An air slide's table normally stops against an adjustable screw. We want a soft second stop behind it, for hard arrivals and for a screw set too far back.

It sits in the table's end plate, whose rear face is the datum. There the plate has a 6 mm hole through a 3 mm web, with a 12 mm bore beyond. At the normal stop, the slide's fixed body stands 2.5 mm behind the datum; the second stop should touch 0.5 mm later. The body offers a flat area of 7 mm radius round the hole's axis.

The worst arrival is 0.24 J, shared with the first stop, or taken alone and followed by a steady 529 N if that stop is missing or too far back. The second stop may give 0.5 mm at most: there the table strikes the screw's metal bracket. Expect grease and -10 to 60 °C. It should go in by hand from the rear and stay put. 1,500 a year.

Touching 0.5 mm late across a 2.5 mm gap fixes the head at 2 mm high. I make it 11 mm across, inside the 7 mm radius of flat metal. With the 0.5 mm edge radius, 10 mm of face remains, so 529 N presses on the body at 529 / 78.5 = 6.7 MPa. Under the head, only the ring round the 6 mm hole bears on the plate, at 529 / 66.8 = 7.9 MPa. Whether the head keeps its height under that load is to be tested. So is the blow without the first stop: to end 0.24 J within 0.5 mm, against the steady push, the head must hold 240 / 0.5 + 529 = 1,009 N on average, and about twice that at the peak.

The material is TPU, which damps the blow and is elastic enough to hold itself. A 6 mm neck fills the hole. Behind the 3 mm web, a 7 mm barb tapers to a 5 mm nose: it squeezes through by hand and then spreads in the wider bore. No screw or glue is needed.

It is injection moulded, parted under the head. The barb is an undercut, but only 0.5 mm a side, so the soft part strips off without a slide in the tool.

CAD program (FreeCAD, mm):

```python
"""End bumper. z = 0 is the underside of its head; the barb snaps through the plate's web."""

import FreeCAD as App
import Part
from FreeCAD import Vector

OVERRUN = 0.5  # how much later than the adjustable screw this bumper touches
BODY_FRONT = 2.5
POCKET_FLOOR = 3
BUMPER_HOLE_D = 6  # clearance hole
BUMPER_D, BUMPER_H, BUMPER_BARB_D, BUMPER_BARB_H, BUMPER_NOSE_D = 11, BODY_FRONT - OVERRUN, 7, 2.5, 5


def half_section(points):
    """The half section of a round piece about z, from (diameter, z) corners."""
    corners = [Vector(d / 2, 0, z) for d, z in points]
    return Part.Face(Part.makePolygon(corners + corners[:1]))


bumper = half_section([
    (0, BUMPER_H), (BUMPER_D, BUMPER_H), (BUMPER_D, 0), (BUMPER_HOLE_D, 0), (BUMPER_HOLE_D, -POCKET_FLOOR), (BUMPER_BARB_D, -POCKET_FLOOR), (BUMPER_BARB_D, -POCKET_FLOOR - 0.5),
    (BUMPER_NOSE_D, -POCKET_FLOOR - BUMPER_BARB_H), (0, -POCKET_FLOOR - BUMPER_BARB_H)]).revolve(Vector(0, 0, 0), Vector(0, 0, 1), 360)
top_rim = [e for e in bumper.Edges if isinstance(e.Curve, Part.Circle) and e.BoundBox.ZMin > BUMPER_H - 0.01]
bumper = bumper.makeFillet(0.5, top_rim)

result = bumper
Part.show(result)
```
